A rotary oil union sits on the end of a reel's shaft, and this part keeps its housing from turning while letting it follow a shaft that runs slightly out of true. The housing's flat end face has two M10 threads, 18 mm to each side of the axis on a horizontal line; a fixed 20 mm pin, parallel to the axis and 95 mm below it, stands out 15 mm past the plane of that face, and the beam that carries it begins 10 mm behind the plane. Allow 50 N m of seal drag, in both directions, outdoors; 40 a year.

If the housing were bolted to the beam, every wobble of the shaft would load the union's bearings. A fork on a pin stops rotation only, and leaves the housing free to move up, down and along the pin.

It is a flat 64 x 145 mm piece of 4 mm S235, laser-cut, with two 11 mm holes for the M10 screws. The slot is 21 mm wide, so the pin has 1 mm of play. It leaves 5.5 mm free above the pin, and the legs reach 15 mm below it, so the fork cannot lift off.

The drag gives 50 N m / 0.095 m = 526 N on one leg. At the slot's root, 15.5 mm from the pin's centre, the 21.5 mm wide leg sees 26 MPa.

The model, in CadQuery:

```python
"""Torque strap. The origin lies midway between the union's axis and the pin's, 47.5 mm below the first; y points up, and the face at z = 4 lies on the housing."""

import cadquery as cq

SIDES = (-1, 1)
CLEAR = {3: 3.4, 5: 5.5, 6: 6.6, 8: 9, 10: 11, 12: 13.5, 16: 17.5, 20: 20.5, 22: 22.5, 32: 32.5}  # clearance holes by thread
TUBE = 50
HALF = TUBE / 2
CRUSH = {10: (20, 4), 12: (20, 3), 16: (24, 3)}  # sleeves that keep a bolt from crushing the tube: diameter and wall, by thread
BEAM_Z = 1345
PILLOW_H = 70
REEL_Z = BEAM_Z + HALF + PILLOW_H
STRAP, STRAP_T, STRAP_HOLES, TORQUE_PIN, TORQUE_PIN_PLAY = (64, 145), 4, 36, (*CRUSH[10], 80), 1  # its fork floats on the pin, so the union follows the reel's shaft

arm = REEL_Z - BEAM_Z
fork = TORQUE_PIN[0] + TORQUE_PIN_PLAY

result = (
    cq.Workplane("XY")
    .box(*STRAP, STRAP_T, centered=(True, True, False))
    .edges("|Z")
    .fillet(8)
    .faces(">Z")
    .workplane(origin=(0, 0, 0))
    .pushPoints([(s * STRAP_HOLES / 2, arm / 2) for s in SIDES])
    .hole(CLEAR[10])
    .pushPoints([(0, 5 - arm)])
    .slot2D(arm + fork, fork, 90)
    .cutBlind(-STRAP_T)
)
```
